This wall closes the left end of a water tank whose 1.5 mm sheet shell has its inner faces 447 mm apart and a floor that is level for 55 mm from each outer face, at 76.5 mm above the kitchen floor, then falls at 17° to the middle. At height 362 a lid's gasket, 18 mm wide, must find a level seat across this end; the shell brings its own 20 mm wide seats along front and back. Two pipe stubs with 56 mm spigots enter on the middle line at heights 211 and 56. Outside, two lid latches 260 mm apart pull up with about 260 N each, and two handle feet 124 mm apart at height 324 carry 95 N each. The water is greasy and up to 60 °C. We need 1,500 a year.

The wall has to be watertight and give the lid a flat seat. It is 1.5 mm 304, the same gauge as the shell, so the seam joins equal thicknesses. The outline is laser cut to slide into the open end of the shell, under its seats, and follow its floor, which locates it for TIG welding.

The top edge folds inward 20 mm at height 362. This carries the 18 mm gasket and stiffens the edge just above the latches and handle feet. The fold is 409.6 mm long: 450 less the two 20 mm seats that the shell brings and 0.2 mm beside each, so the three meet without overlapping. A 1.5 mm relief at each end of the bend is later filled by the weld.

Every edge that meets the shell stands 0.2 mm clear of it, for entry and welding, which makes the wall 446.6 mm wide. A wall of 447 mm between faces 447 mm apart, with a fold that fills the whole 410 mm between the seats, would have no play. Since the play also lets the wall drop by 0.2 mm, the fold is clamped flush with the shell's seats before it is tacked.

The two pipe holes are 56.2 mm, giving the spigots 0.2 mm for entry and welding.

CAD program (CadQuery, mm):

```python
"""End wall."""

from math import cos, radians, tan
import cadquery as cq

T, BEND_R, SEAM = 1.5, 1.5, 0.2  # thickness, inside radius, gap left for a weld
MID, EDGE = T / 2, T + BEND_R
DEPTH = 450
HEIGHT = 315
BOTTOM = 75
TOP, CENTRE = BOTTOM + HEIGHT, DEPTH / 2
FLAT_W, SUMP_ANGLE = 55, 17  # the floor falls from two flats to the drain
SUMP = (CENTRE - FLAT_W) * tan(radians(SUMP_ANGLE))
RIM_W = 20
LID_H = 24
GASKET_GAP = 4
RIM = TOP - LID_H - GASKET_GAP
OUTLET_Z = 211
DRAIN_Z = 56
SPIGOT_D = 56

# lower edge of the wall, a seam's gap above the floor sheet, with sharp corners
INSET = T + SEAM  # from the shell's outer faces to the wall's edges
flat_end = FLAT_W + (MID + SEAM) * tan(radians(SUMP_ANGLE / 2))
sump_z = BOTTOM + MID - SUMP + (MID + SEAM) / cos(radians(SUMP_ANGLE))
FLOOR_LINE = [(INSET, BOTTOM + INSET), (flat_end, BOTTOM + INSET), (CENTRE, sump_z),
              (DEPTH - flat_end, BOTTOM + INSET), (DEPTH - INSET, BOTTOM + INSET)]

flange = DEPTH - 2 * (RIM_W + SEAM)  # clear of the shell's seats

# the plate that closes the end of the folded sheet
wall = (
    cq.Workplane("YZ")
    .polyline([(INSET, RIM - INSET), *FLOOR_LINE, (DEPTH - INSET, RIM - INSET)])
    .close()
    .extrude(T)
    .edges("|X and (<Y or >Y or <Z)")
    .fillet(BEND_R)
    .edges("|X")
    .edges(cq.selectors.BoxSelector((-T, FLAT_W / 2, BOTTOM), (2 * T, DEPTH - FLAT_W / 2, BOTTOM + EDGE)))
    .fillet(EDGE)
)

# relief for the flange, outlet and drain
openings = (
    cq.Workplane("YZ")
    .moveTo(CENTRE, RIM)
    .rect(flange + 2 * T, 2 * (EDGE + T))
    .pushPoints([(CENTRE, OUTLET_Z), (CENTRE, DRAIN_Z)])
    .circle((SPIGOT_D + SEAM) / 2)
    .extrude(T)
)

# folded rim
rim = (
    cq.Workplane("XZ", origin=(0, CENTRE, 0))
    .moveTo(0, RIM - RIM_W)
    .lineTo(0, RIM - EDGE)
    .tangentArcPoint((EDGE, RIM), relative=False)
    .lineTo(RIM_W, RIM)
    .lineTo(RIM_W, RIM - T)
    .lineTo(EDGE, RIM - T)
    .tangentArcPoint((T, RIM - EDGE), relative=False)
    .lineTo(T, RIM - RIM_W)
    .close()
    .extrude(flange / 2, both=True)
)

result = wall.cut(openings).union(rim)
```
